- Carries the table's feed along the saddle of a boring mill, from a bevel gear to a spur gear that turns the table's screw 1:1.
- Positions along the shaft, from the bevel gears' apex: bevel hub 31 to 66 mm; ball bearing 66 to 82; second ball bearing 1,250.3 to 1,266.3; spur gear with its hub 1,266.3 to 1,309.3.
- All four have 30 mm bores. The gears have keyways for 8 x 7 keys.
- Torque up to 98 N m, either way, at up to 320 rpm. The bevel gear pushes away from the apex, and the second bearing's housing takes that push.
- The screw moves the table 10 mm a turn. Twist in this shaft may cost at most 0.02 mm.
- Free room: 20 to 1,350 mm from the apex, 60 mm in diameter between the bearings.
- Lies under the table; the bevel gears are oiled, the spur gears greased. 20 a year.

Twist decides the diameter. At 30 mm throughout, 98 N m over 1,246 mm between the keys turns the ends by 1.1°, which is 0.031 mm at the table. I make the long middle 36 mm, and the loss falls to about 0.016 mm.

That step also gives both bearings a shoulder. The bevel gear's push passes through its bearing into the 36 mm part, and from there to the second bearing.

The ends are 30.015 mm, a light press in the bores. A circlip groove outside each gear closes each stack, and 5 mm of shaft stands beyond the hub to back the clip. Each key seat is 25 mm long and 4 deep; both lie on one line, so they are milled in one setting.

The shaft is C45, 1,288 mm long, turned with a steady because it is so slender. Only the journals are ground. Torsion in the 30 mm ends is 16 x 98,000 / (π x 30³) = 18 N/mm². The overhung bevel gear bends its end harder: at a mean radius of 34 mm its teeth push with 98,000 / 34 = 2,900 N, 40 mm from the middle of the bearing, which gives 32 x 2,900 x 40 / (π x 30³) = 44 N/mm². Both perhaps double at the key seat and the bearing's edge, and together make about 110 N/mm². C45 bears some 250 in reversed bending, so no better steel is needed.

The model, in OpenSCAD:

```openscad
// Saddle cross shaft. z runs along it, and the bevel gears' apex lies at z = 96.

$fn = 96;

TIGHT = 0.015;  // a shaft's excess over a pressed hub or bearing: m5
STOP_GAP = 0.3;  // left before a hard stop at the end of a travel
JOURNAL = 30 + TIGHT;  // every hub and small bearing of the feed train
KEY_W = 8;
KEY_TOP = 18;
OVERRUN = 10;
X_RANGE = [-1219 - OVERRUN, 1219 + OVERRUN];
FEED_GEAR_W = 30;
MITRE_Z = [31, 66];
MITRE_KEY = 48.5;
CLIP_END = 5;
THRUST_L = 50;
X_APEX = 96;
X_LUG_HALF = 90;
X_WALL = X_RANGE[1] + X_LUG_HALF + STOP_GAP;
X_GEAR_HUB = 13;

// DIN 471 circlip on a 30 shaft: groove, slot
CLIP_D = 30;
CLIP_FLOOR = 28.6;
CLIP_SLOT = 1.6;

MITRE_SHAFT_END = MITRE_Z[0] - CLIP_END;
X_GEAR_X = X_WALL + THRUST_L + 6;
X_FAR_BEARING = X_GEAR_X - X_GEAR_HUB - 16;
X_NEAR_BEARING = X_APEX + MITRE_Z[1];
X_MITRE_CLIP = X_APEX + MITRE_Z[0];
X_GEAR_CLIP = X_GEAR_X + FEED_GEAR_W;

// Steps of [diameter, up to z] from z = start, with a chamfer on both ends.
module turned(start, steps, edge) {
    last = len(steps) - 1;
    end = steps[last][1];
    rotate_extrude()
        polygon([
            [0, start],
            [steps[0][0] / 2 - edge, start],
            for (i = [0 : last]) each [
                [steps[i][0] / 2, i == 0 ? start + edge : steps[i - 1][1]],
                [steps[i][0] / 2, i == last ? end - edge : steps[i][1]]
            ],
            [steps[last][0] / 2 - edge, end],
            [0, end]
        ]);
}

// The seat of a DIN 6885 key 8 x 7 x 25 in a 30 shaft, with its middle at z.
module key_seat(z, width = KEY_W - TIGHT) {
    radius = width / 2 - 0.01;
    translate([KEY_TOP - 7, 0, z])
        rotate([90, 0, 90])
            linear_extrude(7)
                offset(r = radius)
                    square([width - 2 * radius, 25 - 2 * radius], center = true);
}

// The groove of a circlip that bears on the face at z, and lies above it (side 1) or below.
module clip_groove(z, side) {
    rotate_extrude()
        translate([CLIP_FLOOR / 2, min(z, z + side * CLIP_SLOT)])
            square([(CLIP_D + 2 - CLIP_FLOOR) / 2, CLIP_SLOT]);
}

difference() {
    turned(
        X_APEX + MITRE_SHAFT_END,
        [
            [JOURNAL, X_NEAR_BEARING + 16],
            [36, X_FAR_BEARING],
            [JOURNAL, X_GEAR_CLIP + CLIP_END]
        ],
        edge = 1
    );
    key_seat(X_APEX + MITRE_KEY);
    key_seat(X_GEAR_X + FEED_GEAR_W / 2);
    clip_groove(X_MITRE_CLIP, -1);
    clip_groove(X_GEAR_CLIP, 1);
}
```
